We need the outer skin of a toy sports car's left door, together with the fender strip over the front wheel. The car weighs 0.72 kg and gets picked up by its doors.

Datum: centre of the wheel's outer face; x outward, y rearward, z up.

- Tyre: 55 mm across.
- The carrier behind it has its face at x = -8.3, up to z = 34, and takes 2.6 mm screws from inside at (y, z) = (64, 9) and (100, 14).
- Round the tyre the carrier has a wheel housing, 31 in radius, that reaches out to x = -3.2. Under the door its sill reaches out to x = -0.8; the sill's top rises from (y, z) = (30.5, -0.3) to (105, 4.6).
- At the front the carrier has a pocket behind a lip: y = -34.4 to -31.6, z = -6.6 to -3.2, open at the front and the top, with the lip's inner face at x = -2.3.
- The car parks with its nose 3.5° up; the body's rear jamb then follows y = 107.5 + 0.30 z.
- The hood's edge is at z = 44.6.
- A mirror's peg, 4.4 long in y and 4 high, enters from outside at (40.5, 38), down to x = -9.4.
- No fixings on show; body colour.
- 200,000 a year.

Hidden fixings mean screws from behind, so the door has two 5.2 mm bosses with 2.05 pilots that stand on the carrier. They hold only the rear part; the fender runs on round the wheel as a strip about 5 mm wide at its front end. Its foot carries a tongue that slips behind the carrier's lip, so the strip is held at both ends.

The skin is an ABS moulding, 1.5 thick and painted outside. The rear edge is drawn for the parked car, along y = 106.3 + 0.30 z, which keeps it 1.2 ahead of the jamb all the way up. An edge drawn for a level nose would stand 3.9 ahead at the foot and 1.2 at the top, a wedge that shows. The rear end of the carrier's sill has to follow the same line: the carrier's designer is asked to bring its top back by 2.7, from y = 105 to 107.7. The top reaches z = 43.2 at most, which leaves 1.4 under the hood, and the arch clears the tyre by about 2.

The mirror's socket has walls of 1.3 to 1.4 and goes deep enough to hold the peg square. A rib behind the skin follows the wheel housing. It is 0.9 thick at its root and ends where the fender strip begins, at y = -9. The strip's returned edge is 1.5 thick, and a floor of 1.5 at the strip's foot carries the tongue; the floor stops at y = -31.4 to clear the wheel housing. A rib of 2.2 that ran on along the strip would merge with a returned edge of 3 into a solid about 3.7 wide and 5.5 deep. Behind a 1.5 skin both would sink and show through the paint. Panel lines are grooves 0.3 deep, moulded in.

CAD program (CadQuery, mm):

```python
"""Left door."""

import math
import cadquery as cq

WALL, DRAFT = 1.5, 0.7
GAP = 0.05  # cement line
PILOT = 2.05
BOSS = 5.2
JAMB_SLOPE = 0.3  # of the body's jamb, seen from the door of the parked car
PANEL_X = (-9.6, -8.3)
DOOR_SCREWS, MIRROR_AT, MIRROR_PEG = [(64, 9), (100, 14)], (40.5, 38), (4.4, 4)
TONGUE_X, TONGUE_Z = -2.4, -6.2  # the fender strip hooks into the carrier
DOOR = [[(x, y, z) for x, z in row] for y, row in (
    (-40, ((-0.5, -8), (0, 8), (-0.5, 22), (-3, 33), (-9, 40), (-19, 43))),
    (0, ((0.5, -8), (1, 8), (1, 24), (-1, 35), (-8, 42), (-19, 43.6))),
    (36, ((0.5, -8), (1, 8), (0.5, 23), (-1.5, 34), (-7.5, 41.5), (-18, 44))),
    (50, ((-1, -8), (-0.2, 8), (0, 22), (-2, 33), (-6.5, 41), (-15, 45))),
    (90, ((-1, -8), (0, 8), (0, 22), (-2, 33), (-6, 41), (-14, 46))),
    (126, ((-2, -8), (-1, 8), (-1.5, 22), (-3.5, 33), (-7, 41), (-14, 46))))]


def lean(depth, angle=DRAFT):
    return abs(depth) * math.tan(math.radians(angle))


def box(u0, u1, v0, v1, r=0):
    return [(u0, v0, r), (u1, v0, r), (u1, v1, r), (u0, v1, r)]


def corners(points, grow, growths):
    """Where each corner (u, v) or (u, v, radius) of the grown outline begins and ends, its centre and its turn."""
    if sum(a[0] * b[1] - a[1] * b[0] for a, b in zip(points, points[1:] + points[:1])) < 0:
        points = points[::-1]
    out = []
    for before, here, after in zip(points[-1:] + points, points, points[1:] + points[:1]):
        a, b = (complex(q[0] - p[0], q[1] - p[1]) / math.dist(p[:2], q[:2]) for p, q in ((before, here), (here, after)))
        turn = math.atan2((b / a).imag, (b / a).real)
        tip = complex(*here[:2]) - 1j * grow * (a + b) / (1 + math.cos(turn))
        sense = math.copysign(1, turn)
        r = here[2] + grow * sense if len(here) > 2 and here[2] and min(here[2] + g * sense for g in growths) > 0.15 else 0
        run = r * math.tan(abs(turn) / 2)
        out.append((tip - a * run, tip + b * run, tip - a * run + 1j * a * math.copysign(r, turn), turn if r else 0))
    return out


def at(c, x):
    """The point c = y + zi of an outline at x."""
    return cq.Vector(x, c.real, c.imag)


def polygon_face(*points):
    return cq.Face.makeFromWires(cq.Wire.makePolygon(points, close=True))


def prism(points, root, tip, draft=DRAFT, grow=0.0):
    """An extrusion of a (y, z) outline along x that narrows by its draft from root to tip."""
    growths = (grow, grow - lean(tip - root, draft))
    low, high = (corners(points, g, growths) for g in growths)
    faces = []
    for k, (a, b) in enumerate(zip(low, high)):
        if abs(a[0] - low[k - 1][1]) > 1e-6:
            faces.append(polygon_face(at(low[k - 1][1], root), at(a[0], root), at(b[0], tip), at(high[k - 1][1], tip)))
        if a[3]:
            sector = polygon_face(at(a[0], root), at(b[0], tip), at(a[2], tip), at(a[2], root))
            start = at(a[2], root)
            end = start + cq.Vector(math.copysign(1, a[3]), 0, 0)
            faces.append(cq.Solid.revolve(sector, abs(math.degrees(a[3])), start, end).faces("%CONE or %CYLINDER"))
    for x, ring in ((root, low), (tip, high)):
        edges = []
        for k, (start, end, centre, turn) in enumerate(ring):
            if abs(start - ring[k - 1][1]) > 1e-6:
                edges.append(cq.Edge.makeLine(at(ring[k - 1][1], x), at(start, x)))
            if turn:
                middle = centre + (start - centre) * complex(math.cos(turn / 2), math.sin(turn / 2))
                edges.append(cq.Edge.makeThreePointArc(at(start, x), at(middle, x), at(end, x)))
        faces.append(cq.Face.makeFromWires(cq.Wire.assembleEdges(edges)))
    return cq.Workplane(obj=cq.Solid.makeSolid(cq.Shell.makeShell(faces)))


def bar(points, a, b, grow=0.0):
    return prism(points, a, b, 0, grow)


def turned(profile, centre):
    """A revolve of (radius, x) about the line along x through centre (y, z)."""
    return (
        cq.Workplane("XY", origin=(0, *centre))
        .polyline([(x, r) for r, x in profile])
        .close()
        .revolve(360, (0, 0), (1, 0))
    )


def peg(centre, root, tip, d, draft=DRAFT):
    """A boss of diameter d at its tip, thicker by its draft at the root."""
    return turned([(0, root), (d / 2 + lean(tip - root, draft), root), (d / 2, tip), (0, tip)], centre)


def rod(centre, a, b, d):
    return peg(centre, a, b, d, 0)


def bore(centre, mouth, end, d, draft=0.0):
    """A hole with a lead-in of 0.3 at its mouth."""
    return turned([(0, mouth), (d / 2 + 0.3, mouth), (d / 2, mouth + math.copysign(0.3, end - mouth)), (d / 2 - lean(end - mouth, draft), end), (0, end)], centre)


def pilot(centre, mouth, end):
    return bore(centre, mouth, end, PILOT, 0.55)


def smooth(points, rounds):
    """Cuts the corners of a row of control points; its ends stay."""
    for _ in range(rounds):
        pairs = list(zip(points, points[1:]))
        points = [points[0], (points[0] + points[1]) / 2, *(a + (b - a) * f for a, b in pairs[1:-1] for f in (0.25, 0.75)), (points[-2] + points[-1]) / 2, points[-1]]
    return points


def skin(net, inset, inward):
    """All that lies behind a sculpted skin, seen along inward; inset moves the skin in along its normals."""
    rows = [smooth([cq.Vector(p) for p in row], 2) for row in net]
    grid = [smooth(list(column), 2) for column in zip(*rows)]
    near = lambda line, k: line[min(k + 1, len(line) - 1)] - line[max(k - 1, 0)]
    normals = [[near(line, j).cross(near([other[j] for other in grid], i)).normalized() for j in range(len(line))] for i, line in enumerate(grid)]
    sense = math.copysign(1, sum(n.dot(cq.Vector(inward)) for line in normals for n in line))
    face = cq.Face.makeSplineApprox([[p + n * (sense * inset) for p, n in zip(*lines)] for lines in zip(grid, normals)], tol=0.04, minDeg=3)
    return cq.Workplane(obj=cq.Solid.extrudeLinear(face, cq.Vector(inward)))


def flank(inset):
    return skin(DOOR, inset, (-40, 0, 0))


def door_rear(z):
    """Where the door's rear edge lies in y at height z."""
    return 106.3 + JAMB_SLOPE * z  # 1.2 ahead of the jamb


CUP = [(-31, -7.5), (31, -7.5), (31, 31, 31), (-31, 31, 31)]
DOOR_OUTLINE = [(-35, -2.9), (-29.6, -2.9), (-29.6, 29.6, 29.5), (29.6, 29.6, 29.5), (29.6, 0), (door_rear(5), 5), (door_rear(48), 48), (7, 48), (4, 41), (-3, 35.6, 12), (-24, 28.6, 28), (-35, 11, 30)]
DOOR_PLAN = [(-16, -50), (-16, 10), (-10, 50), (-9.5, 130), (10, 130), (10, -50)]


def door_room(inset):
    """Behind the skin, less the fender strip's returned edge and floor, and the rib round the wheel housing, which ends where the strip begins."""
    rib = (
        prism(CUP, 3, PANEL_X[1] + 0.2, grow=1.2)
        .cut(prism(CUP, PANEL_X[1], 3, grow=0.35))
        .cut(prism(box(-40, -9, -12, 40), -9, 4))
    )  # 0.9 at its root, so that it doesn't sink
    strip = [(-40, -5), (-31.4, -5), (-31.4, -1.4), (-33.5, -1.4), (-33.5, 10.6, 28.5), (-23, 27.3, 26.5), (-9, 32), (-9, 45), (-40, 45)]
    return flank(inset).cut(prism(strip, 3, -5.5, grow=0.1)).cut(rib)


seam = [(35, -1), (35.6, -1), (36, 27, 30), (25, 44), (24.2, 44), (35.4, 26.8, 29.6)]
arch = [(32.4, 0), (33, 0), (33, 33, 32.5), (-4, 33), (-4, 32.4), (32.4, 32.4, 31.9)]
socket = box(*(place + s * size / 2 for place, size in zip(MIRROR_AT, MIRROR_PEG) for s in (-1, 1)))

plan = cq.Workplane("XY", origin=(0, 0, -5)).polyline(DOOR_PLAN).close().extrude(48.7)
part = flank(0).intersect(prism(DOOR_OUTLINE, -17, 3, 0.55, 0.1)).intersect(plan)
part = part.cut(door_room(WALL), clean=False)
for p in (seam, arch, box(-36, -20, 16.7, 17.3), box(36.6, 56, 11.7, 12.3)):
    part = part.cut(bar(p, -12, 3).cut(flank(0.3)), clean=False)
part = part.cut(rod((104, 32), -6, 3, 5.5).cut(flank(0.5)), clean=False)

for p in DOOR_SCREWS:
    part = part.union(peg(p, 2, PANEL_X[1], BOSS).intersect(flank(0.8)), clean=False)
part = part.union(prism(socket, 2, -9.4, grow=1.5).intersect(flank(0.8)), clean=False)
part = part.union(prism(box(-34.7, -32, TONGUE_Z, -2), -5.5, TONGUE_X), clean=False)

for p in DOOR_SCREWS:
    part = part.cut(pilot(p, PANEL_X[1], -1.1), clean=False)
part = part.cut(bar(socket, -12, 3, GAP), clean=False)

result = part
```
